- A welded wire basket and its six separate tine rows each hang by one such pin while they are degreased, powder coated and heated.
- On a row it is fixed to a 3 mm wire, on the basket to a 3.5 mm upright; it crosses either at a right angle.
- The hook holds the last 4.5 mm, which therefore stay bare.
- Afterwards a soft cap slides 7.3 mm up from the tip to seal it for life in hot water.
- The coat is 0.3 mm on every wire.
- On the rows, a plastic bearing starts 3.4 mm to one side of the pin's axis.
- Heaviest load: the basket, 15 N.
- 1.4 million a year.

It has to survive the oven and conduct for the powder, so it is steel, welded on like any other wire: a straight piece of S355, 2 mm thick and 14 mm long, cut from coil.

With the basket's 15 N at about 8 mm from the upright's axis, the pin sees 120 N mm, or 153 MPa. That leaves a factor of two. Thin wire also keeps the later cap small, and beside the bearing there is little room for one.

The length follows from the cap. The tip stands 10 mm from the carrying wire's axis. On the basket, half the upright and its coat take 2.05 mm and the cap 7.3 mm, so 0.65 mm is left. At the other end the pin runs 4 mm past the axis, which keeps the weld away from the cut. Both ends are chamfered by 0.6 mm, and that also leads the cap on.

CAD program (FreeCAD, mm):

```python
"""Hanger pin."""

import FreeCAD as App
import Part
from FreeCAD import Vector

PIN = 2.0
END_CHAMFER = 0.6  # lets the coat cover a cut end
PIN_L = 14
PIN_OUT = 10

pin = Part.makeCylinder(PIN / 2, PIN_L, Vector(0, 0, PIN_OUT - PIN_L))
end_edges = [e for e in pin.Edges if isinstance(e.Curve, Part.Circle)]
result = pin.makeChamfer(END_CHAMFER, end_edges)

Part.show(result)
```
